This upper shell closes a small servo's gear room, carries the output bearing and hangs the unit from rubber mounts. Measured from the output axis and the seam, it meets a 40.8 × 20.2 mm case whose near end is 9.2 mm away, holds a 10 × 2.5 mm bearing from 9.2 mm up and two 3.03 mm bushes at 9.1 mm, 10 and 18.1 mm along, and takes four 2 mm thread-forming screws on 36.4 × 15.8 mm, reaching 5.7 mm up; its mounts need 4.5 mm open holes on 49 × 10 mm in a 2.5 mm flange, 1.3 mm up, both patterns centred on the case. A lug 2.4 mm wide, 4.4 to 6.8 mm out and 6.1 to 8.7 mm up, must stop 90° either side of the near end under 0.85 N·m; 30,000 a year, –10 to +50 °C. The case's locating lips, 38.54 × 17.94 mm over their outsides, rise 1.6 mm into the shell, and the output's 6 mm shaft leaves through the roof.

Bearing seat, screw threads, stops and tabs all belong in one piece, and 30,000 a year pays for a mould. I choose PA6-GF30 for stiffness and for threads that the screws can form in 1.7 mm pilots.

The walls are 1.1 mm at the seam and the roof 1.3 mm. The inside follows the falling roof, so the thickness stays even. The bearing presses into a 9.96 mm seat against a shoulder, in a 12 mm boss. A ring cored out round that boss keeps it from becoming a solid lump.

Two ribs, 1.2 mm thick, stop the lug. The bearing's way in cuts them back to 5.3 mm from the axis, which leaves about 3.2 mm² of contact. The load there is 0.85/0.0059 = 145 N, or 45 MPa. A buttress runs back from each rib, with a 1.5 mm radius in the corner, so the rib doesn't take the load in bending alone.

The model, in CadQuery:

```python
"""Top cover. Heights run from the case's floor, 19 mm below the seam; x and y from the case's centre, with the output axis at x = -11.2."""

import math
import cadquery as cq

LENGTH, WIDTH, CORNER, EDGE = 40.8, 20.2, 1.6, 0.4
UPPER_SEAM = 19.0
STEP_Z = 25.9
ROOF_Z = 30.1
BOSS_Z = 31.7
DRAFT, COVER_DRAFT = 0.5, 1.5
OUTPUT_X = -11.2
BOSS_D, BOSS_TAPER, SHAFT_HOLE = 17.0, 45, 6.3
NOSE_X, NOSE_SPREAD, NOSE_FALL, NOSE_R = -19.8, 25, 30, 6
SHOULDER_X, SHOULDER_SKEW, SHOULDER_FALL, SHOULDER_R = 19.8, 28, 42, 5
RAMP_X, RAMP_WIDTH = 10.3, 6.6
DIMPLE_D, DIMPLE_DEPTH, VENT_D = 1.7, 0.3, 0.9
TAB_Z, TAB_THICK, TAB_SPAN, TAB_WIDTH, TAB_CORNER = 20.3, 2.5, 54.4, 19.4, 0.7
MOUNT_PITCH, MOUNT_HOLE, MOUNT_SLOT = (49.0, 10.0), 4.5, 2.7
TAB_RIB_SPAN, TAB_RIB_WIDTH, TAB_RIB_HIGH, TAB_RIB_DRAFT = 50.0, 2.2, 0.8, 5
SCREW_PITCH = (36.4, 15.8)
HEAD_Z = 1.7
COVER_WALL = 1.1
ROOF = 1.3
DECK_Z = 17.8
LEAD_IN = 0.3
INSIDE_R = 0.3
SCREW_LENGTH = 23
SCREW_PILOT = 1.7
TIP_ROOM = 0.5
COVER_BOSS = 2.0
STOP_RIB, BUTTRESS, BUTTRESS_R, BOSS_CORE = 1.2, 4.2, 1.5, 14.6
CENTRE_X = OUTPUT_X + 0.4 * (12 + 38) / 2  # module and teeth of the gears between the axes
MOTOR_X = CENTRE_X + 0.3 * (10 + 44) / 2
FACE_1, FACE_2, FACE_3, OUTPUT_FACE = 1.0, 1.4, 2.0, 3.5
GAP, HUB, BREAK = 0.2, 0.1, 0.1  # small clearances; a pinion's end past its wheel; edges
END_PLAY, WHEEL_GAP = 0.2, 0.5  # wheels that overlap stay 0.3 apart when one floats, for tilt and the mouldings' scatter
BUSH_FLANGE = 0.2
BUSH_SEAT = 3.0
BUSH_BOSS = 5.2
BUSH_BODY = 1.1
PINION_1_Z = DECK_Z + BUSH_FLANGE
WHEEL_1_Z = PINION_1_Z + HUB
WHEEL_2_Z = WHEEL_1_Z + FACE_1 + WHEEL_GAP
PINION_3_Z = WHEEL_2_Z + FACE_2 + WHEEL_GAP
OUTPUT_Z = PINION_3_Z + HUB
WHEEL_3_Z = OUTPUT_Z + OUTPUT_FACE + WHEEL_GAP
TRAIN_TOP = WHEEL_3_Z + FACE_3 + HUB
TOP_BUSH_Z = TRAIN_TOP + END_PLAY + BUSH_FLANGE
BUSH_SEAT_DEPTH = BUSH_BODY + BREAK
BEARING_OUTER, BEARING_WIDTH, BEARING_RING = 10, 2.5, 0.45
UPPER_BEARING_Z = TRAIN_TOP + WHEEL_GAP
BEARING_RELIEF, BEARING_BOSS = 0.2, 12.0
UPPER_SEAT = BEARING_OUTER - 0.04
LUG_WIDTH = 2.4
STOP_RADIUS = 6.0
STOP_RIB_Z = OUTPUT_Z + OUTPUT_FACE + 2 * END_PLAY


def tan(degrees):
    return math.tan(math.radians(degrees))


def level(z, x=0):
    return cq.Workplane("XY", origin=(x, 0, z))


def near(x, y):
    return cq.selectors.NearestToPointSelector((x, y, 0))


SCREW_PLACES = [(i * SCREW_PITCH[0] / 2, j * SCREW_PITCH[1] / 2) for i in (-1, 1) for j in (-1, 1)]


def footprint():
    return cq.Sketch().rect(LENGTH, WIDTH).vertices().fillet(CORNER).reset()


def room(inset, boss):
    """The inside of a case moulding, between its four corner bosses."""
    squares = [(x + math.copysign(boss, x), y + math.copysign(boss, y)) for x, y in SCREW_PLACES]
    x, y = SCREW_PLACES[-1]
    at_boss = cq.selectors.BoxSelector((-x, -y, -1), (x, y, 1))
    return (
        cq.Sketch()
        .rect(LENGTH - 2 * inset, WIDTH - 2 * inset)
        .push(squares)
        .rect(4 * boss, 4 * boss, mode="s")
        .reset()
        .vertices(-at_boss)
        .fillet(2 * INSIDE_R)
        .reset()
        .vertices(at_boss)
        .fillet(boss)
        .reset()
    )


def roof_fall(drop=0.0):
    """What the two skewed shoulders and the ramp take off the motor end of the roof; with a drop, off its underside."""
    high, far = ROOF_Z - STEP_Z, 16
    back = drop * tan(SHOULDER_FALL / 2)
    run = high / tan(SHOULDER_FALL)
    foot = cq.Plane(
        origin=(SHOULDER_X, RAMP_WIDTH / 2, STEP_Z - drop),
        xDir=(1, tan(SHOULDER_SKEW), 0),
        normal=(tan(SHOULDER_SKEW), -1, 0),
    )
    shoulder = (
        cq.Sketch()
        .polygon([(-back, 0), (far, 0), (far, high + 2), (-far, high + 2), (-far, high), (-back - run, high), (-back, 0)])
        .vertices(near(-back - run, high))
        .fillet(SHOULDER_R - drop)
        .reset()
    )
    ramp = (
        cq.Workplane("XZ", origin=(0, 0, -drop))
        .polyline([(RAMP_X, ROOF_Z), (SHOULDER_X, STEP_Z), (LENGTH, STEP_Z), (LENGTH, ROOF_Z + 1), (RAMP_X, ROOF_Z + 1)])
        .close()
        .extrude(RAMP_WIDTH / 2 + drop, both=True)
    )
    return (
        cq.Workplane(foot)
        .placeSketch(shoulder)
        .extrude(far, both=True)
        .intersect(cq.Workplane("XY").box(100, 50, 100, centered=(True, False, True)))
        .mirror("XZ", union=True)
        .union(ramp)
    )


def output_boss():
    """The low cone round the output, drawn out into a nose that falls to the end wall."""
    radius, spread, high = BOSS_D / 2, math.radians(NOSE_SPREAD), BOSS_Z - ROOF_Z
    touch = (-radius * math.sin(spread), radius * math.cos(spread))
    end = (-BOSS_D, touch[1] - (BOSS_D + touch[0]) * tan(NOSE_SPREAD))
    crest = (NOSE_X + high / tan(NOSE_FALL), BOSS_Z)
    side = (
        cq.Sketch()
        .polygon([(NOSE_X, ROOF_Z), (0, ROOF_Z), (0, BOSS_Z), crest, (NOSE_X, ROOF_Z)])
        .vertices(near(*crest))
        .fillet(NOSE_R)
        .reset()
    )
    return (
        level(ROOF_Z, OUTPUT_X)
        .moveTo(touch[0], -touch[1])
        .threePointArc((radius, 0), touch)
        .lineTo(*end)
        .lineTo(end[0], -end[1])
        .close()
        .extrude(high, taper=BOSS_TAPER)
        .faces(">Z")
        .edges()
        .fillet(2 * EDGE)
        .intersect(cq.Workplane("XZ").placeSketch(side).extrude(WIDTH / 2, both=True))
    )


def seat(diameter, depth, lead=LEAD_IN, taper=0.0):
    """A flat-bottomed bore with a lead-in, from z = 0 upward."""
    return (
        cq.Workplane("XZ")
        .polyline([(0, 0), (0, depth), (diameter / 2 - depth * tan(taper), depth), (diameter / 2, lead), (diameter / 2 + lead, 0)])
        .close()
        .revolve(360, (0, 0, 0), (0, 1, 0))
    )


cover = level(TAB_Z).placeSketch(footprint()).extrude(ROOF_Z - TAB_Z, taper=COVER_DRAFT).cut(roof_fall())
cover = (
    cover.faces()
    .filter(lambda f: f.BoundingBox().zmin < TAB_Z + 0.01 < f.BoundingBox().zmax)
    .edges()
    .filter(lambda e: e.BoundingBox().zmin > STEP_Z - 0.01)
    .fillet(EDGE)
)
cover = cover.union(level(UPPER_SEAM).placeSketch(footprint()).extrude(TAB_Z - UPPER_SEAM))
cover = cover.union(output_boss())

# Mounting tabs with their keyholes and ribs
tabs = (
    level(TAB_Z)
    .rect(TAB_SPAN, TAB_WIDTH)
    .extrude(TAB_THICK)
    .edges("|Z")
    .fillet(TAB_CORNER)
    .rarray(*MOUNT_PITCH, 2, 2)
    .circle(MOUNT_HOLE / 2)
    .cutBlind(TAB_THICK)
    .rarray(TAB_SPAN, MOUNT_PITCH[1], 2, 2)
    .rect(MOUNT_HOLE, MOUNT_SLOT)
    .cutBlind(TAB_THICK)
)
rib = (
    level(TAB_Z + TAB_THICK)
    .slot2D(TAB_RIB_SPAN, TAB_RIB_WIDTH)
    .extrude(TAB_RIB_HIGH, taper=TAB_RIB_DRAFT)
    .faces(">Z")
    .edges()
    .fillet(EDGE)
)
cover = cover.union(tabs).union(rib)

# Gear room, under a roof of even thickness
gear_room = (
    level(UPPER_SEAM)
    .placeSketch(room(COVER_WALL, COVER_BOSS))
    .extrude(ROOF_Z - ROOF - UPPER_SEAM, taper=DRAFT)
    .faces(">Z")
    .edges()
    .fillet(INSIDE_R)
    .cut(roof_fall(ROOF))
)
cover = cover.cut(gear_room)

# cores out the boss round the bearing
cover = cover.cut(
    cq.Workplane(obj=cq.Solid.makeCone(BOSS_CORE / 2, BOSS_CORE / 2 - GAP, ROOF, cq.Vector(OUTPUT_X, 0, ROOF_Z - ROOF)))
)

# Bosses for the bearing and the pin bushes, and the two stop ribs, each with a buttress behind the lug
cover = cover.union(level(UPPER_BEARING_Z, OUTPUT_X).circle(BEARING_BOSS / 2).extrude(ROOF_Z - UPPER_BEARING_Z))
cover = cover.union(level(TOP_BUSH_Z).pushPoints([(CENTRE_X, 0), (MOTOR_X, 0)]).circle(BUSH_BOSS / 2).extrude(ROOF))
root_x, root_y = OUTPUT_X + LUG_WIDTH / 2 + STOP_RIB, STOP_RADIUS + STOP_RIB / 2
stops = (
    cq.Sketch()
    .push([(OUTPUT_X + (LUG_WIDTH + STOP_RIB) / 2, 0)])
    .rect(STOP_RIB, WIDTH - 1.5 * COVER_WALL)
    .reset()
    .push([(OUTPUT_X + (LUG_WIDTH + BUTTRESS) / 2, k * STOP_RADIUS) for k in (-1, 1)])
    .rect(BUTTRESS, STOP_RIB)
    .reset()
    .clean()
    .vertices(near(root_x, -root_y) + near(root_x, root_y))
    .fillet(BUTTRESS_R)
    .reset()
)
cover = cover.union(
    cq.Workplane(cq.Plane(origin=(0, 0, ROOF_Z), xDir=(1, 0, 0), normal=(0, 0, -1)))
    .placeSketch(stops)
    .extrude(ROOF_Z - STOP_RIB_Z, taper=DRAFT)
)
cover = cover.cut(level(UPPER_SEAM, OUTPUT_X).circle(BEARING_OUTER / 2 + LEAD_IN).extrude(UPPER_BEARING_Z - UPPER_SEAM))
cover = cover.cut(seat(UPPER_SEAT, BEARING_WIDTH).translate((OUTPUT_X, 0, UPPER_BEARING_Z)))
cover = cover.cut(
    level(UPPER_BEARING_Z, OUTPUT_X).circle(BEARING_OUTER / 2 - BEARING_RING).extrude(BEARING_WIDTH + BEARING_RELIEF)
)
cover = cover.cut(level(UPPER_BEARING_Z, OUTPUT_X).circle(SHAFT_HOLE / 2).extrude(BOSS_Z))
for x in (CENTRE_X, MOTOR_X):
    cover = cover.cut(seat(BUSH_SEAT, BUSH_SEAT_DEPTH, BREAK).translate((x, 0, TOP_BUSH_Z)))
cover = cover.copyWorkplane(level(ROOF_Z, CENTRE_X)).cboreHole(VENT_D, DIMPLE_D, DIMPLE_DEPTH, ROOF)

# Pilot holes for the case screws
for x, y in SCREW_PLACES:
    floor = HEAD_Z + SCREW_LENGTH + TIP_ROOM if x > 0 else ROOF_Z - ROOF
    cover = cover.cut(seat(SCREW_PILOT, floor - UPPER_SEAM, taper=DRAFT).translate((x, y, UPPER_SEAM)))

result = cover
```
